The control board of a prosthetic knee lies on the deck of a plastic cradle and needs a cover that keeps splashes out.

Positions are (back from the front edge, up from the bottom edge); heights are from the deck. The deck is 82 mm tall and up to 38.3 deep. The board is 1 mm thick, with screws at (25, 5.4), (29.3, 37.8) and (5, 67.8) that should also hold your part. A damper block swings past at height 4.4, up to 38 mm up; above that there's 6.7. Components stay under 1.8 mm above the board in the lower half, and plug sockets under 4.3 in the upper half.

Leads leave rearward between 44 and 71 up. The charging inlet sticks out at the front, 8.8 to 19.8 up. As the board is fitted, a switch lever goes down through a gate in the deck's rear edge, 2.6 wide and centred 19.8 up; it then works below the deck, which is 1 mm thick, and you must close the gate over it. A buzzer sits at (8.5, 57.8), and status lamps must be visible. 300 a year.

Height is scarce, so the lid has two levels: 3.6 mm over the deck beside the damper block, and 6.1 over the plug sockets. Its walls are 1 mm and its roof 0.8. Printing it from PA12 powder allows that stepped outline without a tool, and left undyed it lets the lamps shine through.

At the three board screws the roof dips to the board in Ø4.6 dimples. The screw heads sink into them, and each screw clamps lid and board together.

The rim follows the deck, so one bead of sealant can close it. At the front it steps in round the inlet's tongue. At the rear a small tongue, 2 mm wide, stands in the switch lever's gate; sealant must fill the 0.3 left on each side, sparingly, as the lever slides just below. A long window over the leads can be potted once they are plugged in. A Ø3 hole over the buzzer lets the sound out; a membrane stuck over it would keep water out and let the housing breathe.

The part in CadQuery (millimetres):

```python
"""Cradle lid. Closes the cradle on a bead of sealant; the board's screws lie in its three dimples. The lamps shine through it.

Drawn where it sits in the product: x is the height, with the deck at x = -19.2; y points forward, with the deck's front edge at y = 18; z points up, with its bottom edge at z = 76.2."""

import cadquery as cq

SKIN_X = 36.5
BAY_Z = 65
BAY_Y = 18
INLET_Z = 90.5
INLET_Y = 25
MAIN_BOARD_X, MAIN_BOARD_T, MAIN_BOARD_FRONT, TONGUE_Z = -19.2, 1, 16.7, (INLET_Z - 5.5, INLET_Z + 5.5)
MAIN_BOARD = [(MAIN_BOARD_FRONT, 77.5), (MAIN_BOARD_FRONT, TONGUE_Z[0]), (INLET_Y, TONGUE_Z[0]), (INLET_Y, TONGUE_Z[1]), (MAIN_BOARD_FRONT, TONGUE_Z[1]), (MAIN_BOARD_FRONT, 157), (-5, 157), (-5, 148), (-12, 148),
              (-12, 118), (-16, 118), (-19, 113), (-19, 84), (-14, 77.5)]  # (y, z)
MAIN_BOARD_HOLES = [(-7, 81.6), (-11.3, 114), (13, 144)]
BOARD_HOLE_D = 2.4
HOUSING_TOP, HOUSING_REAR, HOUSING_BACK = 158.3, -13.3, -20.3
HOUSING = [(BAY_Y, 76.2), (BAY_Y, HOUSING_TOP), (-10.5, HOUSING_TOP), (HOUSING_REAR, 149), (HOUSING_REAR, 119.3), (-16.7, 119.3), (HOUSING_BACK, 113.4), (HOUSING_BACK, 83.6), (-14.6, 76.2)]
HOUSING_WALL = 1
BOARD_ROOM = 0.3
LID_X, LID_STEP_Z, LID_T, LID_SEAT_D = (-15.6, -13.1), 116, 0.8, 4.6  # the lid is low beside the valve block and high over the sockets
SOUND_HOLE, SOUND_HOLE_D = (9.5, 134), 3  # over the buzzer, behind a membrane that also vents the housing
POTTING_Y = (-14.3, -12.1)
POTTING_H = 3.4
MAIN_WINDOW_Z = (120.3, 146.8)
SWITCH_LEVER = 2
SLIDER_Z = 96


def side_plane(x):
    """Sketch plane across the knee axis: its x is the product's y, its y the product's z."""
    return cq.Workplane("YZ", origin=(x, 0, 0))


def rods(points, x, d):
    """Cylinders at (y, z) points, from a value of x up to x = 0."""
    return side_plane(x).pushPoints(points).circle(d / 2).extrude(-x)


def block(x, y, z):
    """A box between two values on each axis."""
    return cq.Workplane("XY", origin=(x[0], y[0], z[0])).box(x[1] - x[0], y[1] - y[0], z[1] - z[0], centered=False)


def slab(outline, x, grow=0):
    """A (y, z) outline, grown or shrunk all round, between two values of x."""
    sketch = side_plane(x[0]).polyline(outline).close()
    if grow:
        sketch = sketch.offset2D(grow, "intersection")
    return sketch.extrude(x[1] - x[0])


BOARD_TOP = MAIN_BOARD_X + MAIN_BOARD_T


def lever_gate():
    """The switch's lever goes in through a gate in the deck's edge, which a tongue of the lid closes."""
    half = SWITCH_LEVER / 2
    return block((MAIN_BOARD_X - HOUSING_WALL, MAIN_BOARD_X), (HOUSING_BACK, HOUSING_BACK + HOUSING_WALL), (SLIDER_Z - half, SLIDER_Z + half))


def lid_form(wall=0, roof=0):
    """The lid as a solid; with wall and roof, the room under it."""
    form = (
        slab(HOUSING, (MAIN_BOARD_X, LID_X[1] - roof), -wall)
        .cut(block((LID_X[0] - roof, 0), (-SKIN_X, SKIN_X), (BAY_Z, LID_STEP_Z + wall)))
        .cut(block((MAIN_BOARD_X, 0), (MAIN_BOARD_FRONT + BOARD_ROOM - wall, INLET_Y), (TONGUE_Z[0] - BOARD_ROOM - wall, TONGUE_Z[1] + BOARD_ROOM + wall)))
    )
    if wall:
        form = form.cut(rods(MAIN_BOARD_HOLES, MAIN_BOARD_X, LID_SEAT_D + 2 * roof))
    return form


lid = (
    lid_form()
    .cut(lid_form(HOUSING_WALL, LID_T))
    .cut(slab(MAIN_BOARD, (MAIN_BOARD_X, BOARD_TOP), BOARD_ROOM))
    .cut(block((BOARD_TOP, BOARD_TOP + POTTING_H), POTTING_Y, MAIN_WINDOW_Z))
    .union(lever_gate())
    .cut(rods([SOUND_HOLE], BOARD_TOP, SOUND_HOLE_D))
    .cut(rods(MAIN_BOARD_HOLES, BOARD_TOP, BOARD_HOLE_D + 0.2))
    .cut(rods(MAIN_BOARD_HOLES, BOARD_TOP + LID_T, LID_SEAT_D))
)

result = lid
```
